- Covers the drilled back wall inside a robot's body, so that hole edges can't cut a soft battery pack or wires.
- Datum: x from the foot end, y from the centreline.
- The wall is 304.8 mm long. Lined side walls leave 32.9 mm between them.
- Screws that pass through: M3 at x 235.52 and 278.83, y ±6.92; 6-32 at x 50.23, y -6.92; M2 at x 203.97, y ±13.47.
- A USB lead's plug passes a 12.7 mm hole at x 171.45, y 0. A slit rubber grommet then goes into the hole round the lead and grips wall and liner together, 2.6 mm in all.
- Screw heads on both side walls at x 5.58, 51.57, 196.08 and 242.07: 5.7 mm across, reaching in to 13.25 mm from the centreline and only 0.43 mm above the back wall.
- Battery, bond and wires need the depth, so keep it thin.
- Load: double-sided tape, 29 x 90 mm, holds the 238 g battery pack to the liner, and the screws that pass through clamp it to the wall. Dry indoor air. Quantity: one a year.

The liner has to bridge holes and hold the battery pack by its tape. The pack's weight, 2.3 N over 29 x 90 mm, is only about 0.001 MPa, so 0.3 mm galvanised steel sheet, glued down, is enough, and it takes little from the battery's depth. Laser cutting makes the outline and all the holes in one pass without a tool.

It measures 303.8 x 32.4 mm. That leaves 0.5 mm at each end and 0.25 mm at each side, so it drops in between the lined walls. The M3 and 6-32 screws get 4.2 mm holes and the M2 screws 3.4 mm, which allows for error in gluing. The USB hole matches the wall's 12.7 mm.

Over this sheet the side walls' screw heads would have only 0.13 mm of room, which a film of glue could use up. Eight notches, 6.5 mm long and reaching in to 12.45 mm from the centreline, clear them.

The part in CadQuery (millimetres):

```python
"""Web liner."""

from math import cos, radians
import cadquery as cq

PITCH = 19.05  # from one large hole to the next
HUB_BORE = 12.7
HUB_R = 19.56 / 2  # eight screw holes round each large hole
DIAGONAL = HUB_R * cos(radians(45))
CORNER = 38.1 / 2 * cos(radians(45))  # four more on a 38.1 circle
CAP_HEAD = (5.7, 3.5, 2.8)  # diameter, height, key
M3_HOLE = 3.4
CELLS = 16
LENGTH = CELLS * PITCH
SIDE, WALL = 38.1, 2.3
LINER, LINER_HOLE, LINER_WINDOW, LINER_SETBACK = 0.3, 4.2, 6.5, 0.5  # thickness and holes
OUTER = SIDE / 2
INNER = OUTER - WALL - LINER
WHEEL_D = 127
AXLE = WHEEL_D / 2
FOOT = AXLE - PITCH
TOP = FOOT + LENGTH
SHOULDER = FOOT + 12 * PITCH
USB_HOLE = FOOT + 9 * PITCH
ARM_LEAD_HOLE = FOOT + 10 * PITCH
HOLDER_SCREWS = [(x, z) for x in (-DIAGONAL, DIAGONAL) for z in (SHOULDER + DIAGONAL, TOP - PITCH - DIAGONAL)]
BATTERY_SCREW_Z = FOOT + 3 * PITCH
POWER_SCREWS = [(x, ARM_LEAD_HOLE + CORNER) for x in (-CORNER, CORNER)]  # M2, through two of the back wall's holes
CLIP_SCREW = (DIAGONAL, BATTERY_SCREW_Z - DIAGONAL)
SIDES = (-1, 1)
WHEEL_STANDOFFS = [(y, z) for z in (AXLE - CORNER, AXLE + PITCH + CORNER) for y in (-CORNER, CORNER)]
ARM_STANDOFFS = [(y, z) for z in (SHOULDER - PITCH - CORNER, SHOULDER + CORNER) for y in (-CORNER, CORNER)]

windows = (
    cq.Workplane("XY")
    .pushPoints([(z - FOOT, side * INNER) for y, z in WHEEL_STANDOFFS + ARM_STANDOFFS if y > 0 for side in SIDES])  # clear of the screw heads on the side walls
    .rect(LINER_WINDOW, 2 * (CAP_HEAD[1] + LINER_SETBACK))
    .extrude(LINER)
    .edges("|Z")
    .fillet(1)
)

liner = (
    cq.Workplane("XY")
    .moveTo(LENGTH / 2, 0)
    .rect(LENGTH - 2 * LINER_SETBACK, 2 * INNER - LINER_SETBACK)
    .extrude(LINER)
    .pushPoints([(z - FOOT, -x) for x, z in HOLDER_SCREWS + [CLIP_SCREW]])
    .circle(LINER_HOLE / 2)
    .cutThruAll()
    .pushPoints([(z - FOOT, -x) for x, z in POWER_SCREWS])
    .circle(M3_HOLE / 2)
    .cutThruAll()
    .cut(windows)
    .pushPoints([(USB_HOLE - FOOT, 0)])
    .circle(HUB_BORE / 2)
    .cutThruAll()
)

result = liner
```
